On an 8 mm axle sit two track rollers, each 15 mm wide over its fixed inner ring, in a space 37 mm wide between two plastic guides. This part keeps them apart, so that each runs under one edge of the rail. It may touch only the rollers' fixed side washers, which are 19 mm in diameter; the 24 mm outer rings turn. The sideways push when the cart skids round is about 0.5 kN. Grit and water reach it, and 8,000 are needed a year.

The two rollers take 30 of the 37 mm, so the spacer is 7 mm long. It is cut up to 0.2 mm short, never long, so that the row always goes in between the guides.

An outside diameter of 13 mm lies well inside the 19 mm washers, and nothing rubs on a turning ring. The 8.4 mm bore slides freely over the axle. The ring faces have 77 mm², so 0.5 kN presses with under 7 MPa, and plain S235 is enough. It is zinc plated against the water.

It starts as 13 mm bright bar, which already has the outside. Only drilling, facing, parting off and plating remain, and that keeps a piece needed 8,000 times a year cheap.

The part in CadQuery (millimetres):

```python
"""Roller spacer."""

import cadquery as cq

THIN_SHEET = 2.5
CARRIER_WIDTH = 48
CARRIER_INSIDE = CARRIER_WIDTH - 2 * THIN_SHEET                     # between the walls of the folded carrier that holds the axle and both guides
ROLLER_WIDTH = 15
GUIDE_THICK = 3
GUIDE_SPAN = CARRIER_INSIDE - 2 * GUIDE_THICK
SPACER_D, SPACER_BORE, SPACER_LENGTH = 13, 8.4, GUIDE_SPAN - 2 * ROLLER_WIDTH  # cut 0 to 0.2 short
outside = SPACER_D
bore = SPACER_BORE
length = SPACER_LENGTH

ring = cq.Workplane("XY").circle(outside / 2).circle(bore / 2).extrude(length)

result = ring
```
